An air cylinder closes one jaw of a carton gripper, and this mount holds the cylinder's rear end. It stands on a flat aluminium plate 25 mm thick. The cylinder's fork, with a gap of 16.6 mm, turns on a 12 mm pin in a bronze bush 14 mm across and 15 long, 70 mm above the plate. The cylinder lies almost parallel to the plate. It pushes back on the mount with 3,010 N and pulls with 2,720 N, at every carton. Three M8 screws come up through the plate in line with the cylinder: one 5 mm ahead of the pin, the others 25 and 55 mm behind it. The works needs 600 of them a year.

The force runs along the mount's own plane, so a flat plate set on edge is stiff where it counts. I cut it by laser from 15.88 mm 6061-T6, which leaves 0.35 mm on each side in the fork.

The foot is 86 mm long and centred on its three screws, because the cylinder both pushes and pulls. Pushing makes 3,010 N × 70 mm = 211 N m. The mount then tips about the rear end of its foot, and the foremost screw feels 2.1 kN, far below the preload of an M8.

The screws go into the plate's edge, with threads 23 mm deep. Nearly 4 mm of metal remains on each side of them.

From the foot the outline slopes up to an eye of 16 mm radius, which leaves 9 mm round the bush. The eye's hole is reamed for a press fit. Tumbling takes off the burrs.

The part in build123d (millimetres):

```python
"""Cylinder lug, drawn lying on its side: Y points up from the plate that it stands on, and X to the rear from below the pin."""

import math
from collections import namedtuple
from build123d import *

DRAFT = 1.5
PITCH = {3: 0.5, 4: 0.7, 5: 0.8, 6: 1, 8: 1.25, 10: 1.5, 12: 1.75, 16: 2, 20: 2.5, 24: 3}
UP, DOWN = (0, 0, 1), (0, 0, -1)
RAM_Z = 70
LEVER_THICK = 15.88
PIN_BUSH = 14


def polar(r, angle):
    return r * math.cos(math.radians(angle)), r * math.sin(math.radians(angle))


SLOPE = math.tan(math.radians(DRAFT))


def normals(circles):
    """The way that each tangent faces, from one circle to the next."""
    return [math.degrees(math.atan2(v - y, u - x) - math.acos((p - q) / math.hypot(u - x, v - y))) for (x, y, p), (u, v, q) in zip(circles, [*circles[1:], circles[0]])]


def belt(circles, inset=0.0, z=0.0):
    """The outline that wraps circles (x, y, r) anticlockwise; a negative r is a hollow."""
    rounds = [(Vector(x, y, z), r - inset) for x, y, r in circles]
    pairs = list(zip(rounds, rounds[1:] + rounds[:1]))
    ways, edges = normals(circles), []
    for k, ((a, p), (b, q)) in enumerate(pairs):
        sweep = (ways[k] - ways[k - 1]) % 360 - 360 * (p < 0)
        arc = [a + Vector(polar(p, ways[k - 1] + sweep * f)) for f in (0, 0.5, 1)]
        edges += [Edge.make_three_point_arc(*arc), Edge.make_line(arc[2], b + Vector(polar(q, ways[k])))]
    return Wire(edges)


def slab(circles, z0, z1, edges=(0, 0), parting=None, inset=0.0):
    """A plate on that outline, its lower and upper edges rounded, with draft from the parting if it has one."""
    if parting is None:
        solid = Solid.extrude(Face(belt(circles, inset, z0)), (0, 0, z1 - z0))
    else:
        levels = [z0, parting, z1] if z0 < parting < z1 else [z0, z1]
        solid = Solid.make_loft([belt(circles, inset + SLOPE * abs(z - parting), z) for z in levels], ruled=True)
    for radius, end in zip(edges, (0, -1)):
        if radius:
            solid = solid.fillet(radius, solid.faces().sort_by(Axis.Z)[end].edges())
    return solid


def boss(d, root, tip, at=(0, 0), edge=0, slope=SLOPE):
    """A drafted round, d across at its tip."""
    way = Plane((*at, root), z_dir=UP if tip > root else DOWN)
    high = abs(tip - root)
    solid = Solid.make_cone(d / 2 + slope * high, d / 2, high, way) if slope else Solid.make_cylinder(d / 2, high, way)
    return solid.fillet(edge, solid.faces().sort_by(Axis.Z)[-1 if tip > root else 0].edges()) if edge else solid


def rod(d, z0, z1, at=(0, 0)):
    return boss(d, z0, z1, at, slope=0)


def block(x0, x1, y0, y1, z0, z1):
    return Solid.make_box(x1 - x0, y1 - y0, z1 - z0, Plane((x0, y0, z0)))


def remove(*solids):
    add(list(solids), mode=Mode.SUBTRACT)


Cut = namedtuple("Cut", "kind at along d depth more")


def cuts(kind, spots, z, way, d, depth, more=0, on=Plane.XY):
    return [Cut(kind, on.from_local_coords((x, y, z)), on.z_dir * way, d, depth, more) for x, y in spots]


def reamed(spots, z, way, d, depth, on=Plane.XY):
    return cuts("ream", spots, z, way, d, depth, 0, on)


def tapped(spots, z, way, d, depth, pitch=0, on=Plane.XY):
    return cuts("tap", spots, z, way, d, depth, pitch or PITCH[d], on)


def pilot(c):
    """Diameter and depth of the drill that goes before a tap or a reamer."""
    if c.kind == "tap":
        return round(c.d - c.more + 0.01, 1), c.depth + 3 * c.more
    if c.kind == "ream":
        return (c.d - 0.1, c.depth + 2) if c.d <= 13 else (c.d - 0.5, c.depth)
    return c.d, c.depth


LEAD = 0.8


def machine(features):
    for c in features:
        r, (d, deep) = c.d / 2, pilot(c)
        if c.kind == "flat":
            yield Plane(c.at, x_dir=c.more, z_dir=c.along) * block(-c.more.length / 2, c.more.length / 2, -r, r, 0, c.depth)
            continue
        if c.kind == "neck":
            yield Plane(c.at, z_dir=c.along) * (rod(c.more, 0, c.depth) - rod(c.d, 0, c.depth))
            continue
        if c.kind == "bore":
            shape = [(r + LEAD, 0), (r, LEAD), (r, c.depth), (0, c.depth)]
        elif c.kind == "spigot":
            shape = [(r - LEAD, 0), (r, LEAD), (r, c.depth), (c.more / 2, c.depth), (c.more / 2, -1), (0, -1)]
        elif c.kind == "countersink":
            shape = [(r, 0), (0, r)]
        elif c.kind in ("face", "sink", "groove"):
            shape = [(r, 0), (r, c.depth), (0, c.depth)]
        else:
            shape = [(r, 0), *([(r, c.depth), (d / 2, c.depth)] if d < c.d else []), (d / 2, deep), (0, deep + 0.3 * d)]
        tool = Solid.revolve(Face(Wire.make_polygon([(x, 0, z) for x, z in [(0, 0), *shape]])), 360, Axis.Z)
        yield Plane(c.at, z_dir=c.along) * tool


def cut(features):
    remove(*machine(features))


LUG_SCREWS = (-5, 25, 55)
LUG_HOLES = reamed([(0, RAM_Z)], LEVER_THICK, -1, PIN_BUSH, LEVER_THICK + 1) + tapped([(x, LEVER_THICK / 2) for x in LUG_SCREWS], 0, -1, 8, 23, on=Plane.XZ)
circles = [(-16, 2, 2), (66, 2, 2), (60, 28, 8), (0, RAM_Z, 16)]
thick = LEVER_THICK
holes = ()
windows = ()
features = LUG_HOLES

with BuildPart() as part:
    extrude(Face(belt(circles)), thick, UP)
    for d, spots in holes:
        remove(*[rod(d, 0, thick, at) for at in spots])
    for window in windows:
        remove(slab(window, 0, thick))
    if features:
        cut(features)

result = part.part
```
